A hoe unit hangs behind an 80 mm square toolbar between two side plates, and must slide along the bar and clamp anywhere on it. Seen from the bar's centre, the links pivot in 28 mm tubes 68 mm behind, 80 mm above and 105 mm below; 12 mm stop rods cross at 111 mm behind and 109 above, and at 91 behind and 152 below. In front of the bar, an 8 mm pressure plate with tabs 19.6 mm high is pushed against it by screws in a 12 mm cross piece, 90 mm high, which is welded in between 49 and 61 mm ahead. A stone at the share can pull the lower pivots back with 3.4 kN and push the upper ones forward with 2.4 kN, shared by both plates. 80 plates are needed a year.

The plate closes right round the bar, so the clamping force stays inside it as a ring and no strap or hinge is needed. The price is that the unit goes on from the bar's end.

Laser-cut S355, 8 mm thick, suits the many openings. The window is 81.2 mm each way for the 80 mm bar, enough to slide. A slot 20 mm high leads forward from it and holds the pressure plate's tabs, so that plate travels with the unit when the screws are loose.

In front of the window the plate reaches 66 mm from the bar's centre, past the cross piece, to give its welds room.

Two arms run back to the pivots and stop rods. Where the lower arm leaves the bar it is 60 mm wide: 1.7 kN · 43 mm over 4,800 mm³ is 15 MPa. The pivot holes are 28.2 mm and the rod holes 12.2 mm, so tubes and rods drop in for welding and set the two plates in line.

CAD program (build123d, mm):

```python
"""Unit plate."""

from math import cos, radians, sin
from build123d import *

def trail(start, length, angle):
    """The (y, z) of the far end of a link that trails from start and rises by angle."""
    return start[0] - length * cos(radians(angle)), start[1] + length * sin(radians(angle))


BAR = (80, 80, 3)
BAR_Y = -1667
BAR_Z = 515
UNIT_T = 8
PIVOT_TUBE = (28, 110)
BAR_W = 40
PRESSURE_T = 8
PRESSURE_TAB = 20
PRESSURE_PLAY = 1
DROP_ANGLE = -34
RISE_ANGLE = 4
FRONT_PIVOTS = ((-1735, 595), (-1735, 410))
CROSS_ROD = 12
STOP_RODS = [trail(trail(p, 45, a), (BAR_W + CROSS_ROD) / 2, a + turn) for p, a, turn in zip(FRONT_PIVOTS, (RISE_ANGLE, DROP_ANGLE), (90, -90))]


def outline(corners, r=0):
    """A polygon with rounded corners; a third number gives a corner a radius of its own."""
    with BuildSketch() as sketch:
        Polygon(*[c[:2] for c in corners], align=None)
        for c in corners:
            if radius := (c[2] if len(c) > 2 else r):
                fillet(sketch.vertices().sort_by_distance((c[0], c[1], 0))[0], radius)
    return sketch.sketch


def both_sides(corners):
    """The corners of a right half, and then those of the left."""
    return [*corners, *[(-c[0], *c[1:]) for c in reversed(corners) if c[0]]]


def rounded(w, h, r=0):
    return outline(both_sides([(w / 2, -h / 2), (w / 2, h / 2)]), r)


def plate(sketch, t):
    extrude(sketch, t / 2, both=True)


def block(xs, ys, zs, r=0, mode=Mode.ADD):
    """A box between these limits, its upright edges rounded."""
    extrude(Pos(sum(xs) / 2, sum(ys) / 2, zs[0]) * rounded(xs[1] - xs[0], ys[1] - ys[0], r), zs[1] - zs[0], mode=mode)


def holes(d, spots=((0, 0),)):
    with Locations(*spots):
        Hole(d / 2)


def about(origin, points):
    return [(p[0] - origin[0], p[1] - origin[1]) for p in points]


with BuildPart() as p:
    plate(outline([(66, -60), (66, 62), (-25, 66), (-55, 108), (-122, 130), (-128, 100), (-94, 58), (-94, -100), (-108, -158), (-80, -172), (-42, -125), (-34, -62)], 10), UNIT_T)
    block((-BAR[0] / 2, BAR[0] / 2 + 1.2), (-BAR[1] / 2 - 0.6, BAR[1] / 2 + 0.6), (-UNIT_T, UNIT_T), 5, Mode.SUBTRACT)
    block((0, BAR[0] / 2 + PRESSURE_T + PRESSURE_PLAY + 1), (-PRESSURE_TAB / 2, PRESSURE_TAB / 2), (-UNIT_T, UNIT_T), 1, Mode.SUBTRACT)
    holes(PIVOT_TUBE[0] + 0.2, about((BAR_Y, BAR_Z), FRONT_PIVOTS))
    holes(CROSS_ROD + 0.2, about((BAR_Y, BAR_Z), STOP_RODS))

result = p.part
```
